You are designing the lid of a helicopter's main gear case, which also holds the rotor mast upright. Heights are from the joint face.

- The case has a 175 mm register bore, 5 mm deep, and six M6 threads on a 190 mm circle.
- The mast runs in two 6205 bearings (52 mm outside, 15 wide), from -10 to 5 and from 109 to 124. A 52 mm lip seal, 7 mm wide, lies above the upper one.
- Three servos stand at height 6, 120° apart at radius 65, each on two M5 screws 58 mm apart. Their bodies span radii 43 to 83 and are 44 mm wide.
- An M8 breather is needed.

The rotor lifts with up to 2.2 kN. The bevel gear pushes the mast sideways with 3.4 kN at -36, and upward with 1.2 kN. Oil inside, rain outside; 120 a year.

Plate, tube and ribs in one piece keep both bearings in line, and investment casting in A356 gives that shape at this volume. The spigot with its joint face, the bearing seats and the holes are machined.

The gear's push acts below both bearings, so the lower one carries 3.4 × 152.5 / 119 = 4.4 kN. It therefore sits close to the 6 mm flange, which passes that load out to the case; its middle lies only 5.5 mm below the flange's. It enters from below against a shoulder, which takes the lift and the gear's upward push directly, 2.2 + 1.2 = 3.4 kN. The upper bearing drops in from above, and its seat runs on for the seal.

The tube is 62 mm outside and 46 mm inside. That leaves 5 mm of wall around the seats and 3 mm shoulders.

Three 5 mm ribs brace the tube, running from radius 80 at the flange to nearly 100 mm up. They stand midway between the servos, the only free places. A spigot 4 mm high centres the lid in the case.

In sharp inside corners the casting could tear as it cools and crack under load. Tube and ribs therefore meet the flange with a 3 mm radius, as do tube and spigot on its underside, and the ribs' sides meet the tube with 4 mm. Only two places have none: the ribs' tops, as they run out into the tube at a shallow 30°, and the corner outside the spigot, which is machined sharp so that the joint face seats on the case. The wax die needs a 3 mm radius there too, which the machining cuts away. Round the tube the radius ends 34 mm from the axis, 9 mm short of the servos.

CAD program (build123d, mm):

```python
"""Mast tower. The joint face lies at z = 56 (CASE_TOP)."""

import itertools
from build123d import *

LEAD_IN = 0.4
RUN = 0.05  # play of running and sliding fits
UP, DOWN = Rot(0, 0, 0), Rot(180, 0, 0)
STANDING = (Align.CENTER, Align.CENTER, Align.MIN)
HANGING = (Align.CENTER, Align.CENTER, Align.MAX)
MID_Y = 30
CASE_FOOT_X = 97
CASE_R = 93
CASE_TOP = 56
REGISTER_D = 175
LID_BOLT_R = 95
LID_TOP = 62
MAST_BEARING_ZS = (46, 165)
TOWER_TOP = 188
SERVO_R, SERVO_FOOT = 65, 29


def boss(places, d, height):
    """A round boss that stands on each place."""
    with Locations(places):
        Cylinder(d / 2, height, align=STANDING)


def drilled(places, d, depth):
    """A plain hole down from each place."""
    with Locations(places):
        Cylinder(d / 2, depth, align=HANGING, mode=Mode.SUBTRACT)


def seat(places, d, depth):
    """A fitting bore with a lead-in chamfer."""
    drilled(places, d, depth)
    with Locations(places):
        Cone(d / 2, d / 2 + LEAD_IN, LEAD_IN, align=HANGING, mode=Mode.SUBTRACT)


def turned(outside, inside=0, start=0, lead=LEAD_IN):
    """A round body on the z axis. outside and inside are steps (diameter, up to z) from start; inside may be one bore. The ends are chamfered."""
    def steps(rows, inward):
        levels = [start, *(z for _, z in rows)]
        line = [(d / 2, z) for (d, _), low, high in zip(rows, levels, levels[1:]) for z in (low, high)]
        (r0, z0), (r1, z1) = line[0], line[-1]
        first = [(r0 + inward * lead, z0), (r0, z0 + lead)] if r0 and lead else [line[0]]
        last = [(r1, z1 - lead), (r1 + inward * lead, z1)] if r1 and lead else [line[-1]]
        return first + line[1:-1] + last

    bore = inside if isinstance(inside, list) else [(inside, outside[-1][1])]
    outline = steps(outside, -1) + steps(bore, 1)[::-1]
    revolve(Face(Wire.make_polygon([(r, 0, z) for r, z in outline])), Axis.Z)


def circle_of(radius, count, first=0, z=0):
    """Places evenly round the z axis, their x axes pointing outward."""
    return [Rot(0, 0, first + k * 360 / count) * Pos(radius, 0, z) for k in range(count)]


def grid(xs, ys, zs, turn=UP):
    """Places at every combination of the given coordinates."""
    every = [v if isinstance(v, (tuple, list)) else [v] for v in (xs, ys, zs)]
    return [Pos(x, y, z) * turn for x, y, z in itertools.product(*every)]


def pair(value, middle=0):
    return middle - value, middle + value


def rounded_inside(sketch, radius):
    """Fillets the inside corners of the sketch being built."""
    face = sketch.sketch.face()
    hollow = [v for v in face.vertices() if sum(face.is_inside(Vector(v) + p.position) for p in circle_of(0.2, 24, 7)) > 13]
    return face.fillet_2d(radius, hollow)


def case_plan(feet):
    with BuildSketch(mode=Mode.PRIVATE) as plan:
        Circle(CASE_R)
        with PolarLocations(LID_BOLT_R, 6):
            Circle(8)
        if feet:
            with Locations((0, MID_Y)):
                SlotCenterToCenter(2 * CASE_FOOT_X, 20)
    return rounded_inside(plan, 4)


def servo_screws(z):
    return [servo * place for servo in circle_of(SERVO_R, 3, -90) for place in grid(0, pair(SERVO_FOOT), z)]


def rib_plan():
    """The tube and its three ribs, the first along x."""
    with BuildSketch(mode=Mode.PRIVATE) as plan:
        Circle(31)
        with PolarLocations(40, 3):
            SlotOverall(80, 5)
    return rounded_inside(plan, 4)


def mast_tower_casting(stock=0):
    turn = Rot(0, 0, 90)  # of ribs and tube together, so that a rib covers the tube's seam and no fillet crosses it
    with BuildPart() as tower:
        extrude(turn * Pos(0, 0, LID_TOP - 1) * rib_plan(), 99)
        with Locations((0, 0, LID_TOP - 1)):
            Cone(84, 28, 99, align=STANDING, mode=Mode.INTERSECT)  # slopes the ribs
        extrude(Pos(0, 0, CASE_TOP - stock) * case_plan(False), LID_TOP - CASE_TOP + stock)
        turned([(REGISTER_D - RUN + 2 * stock, CASE_TOP)], 160, CASE_TOP - 4 - stock, lead=0)
        boss(turn * Pos(0, 0, MAST_BEARING_ZS[0] - stock), 62, TOWER_TOP - MAST_BEARING_ZS[0] + 2 * stock)
        feet = tower.faces().filter_by(Axis.Z).sort_by(Axis.Z)[-2].inner_wires()[0].edges()  # of tube and ribs, on the flange
        under = [tower.edges().sort_by_distance((0, -r, CASE_TOP - stock))[0] for r in (31, 80)]  # tube and spigot, under the flange
        fillet([*feet, *under], 3)
        Hole(23)
    return tower.part


def breather_place():
    return Rot(0, 0, -42) * Pos(72, 0, LID_TOP)


with BuildPart() as tower:
    add(mast_tower_casting())
    seat(Pos(0, 0, MAST_BEARING_ZS[0]) * DOWN, 52, 15)  # 6205 bearings
    seat(Pos(0, 0, TOWER_TOP), 52, TOWER_TOP - MAST_BEARING_ZS[1])
    drilled(circle_of(LID_BOLT_R, 6, z=LID_TOP), 6.6, 6)
    drilled(servo_screws(LID_TOP), 5, 6)
    drilled(breather_place(), 8, 6)

result = tower.part
```
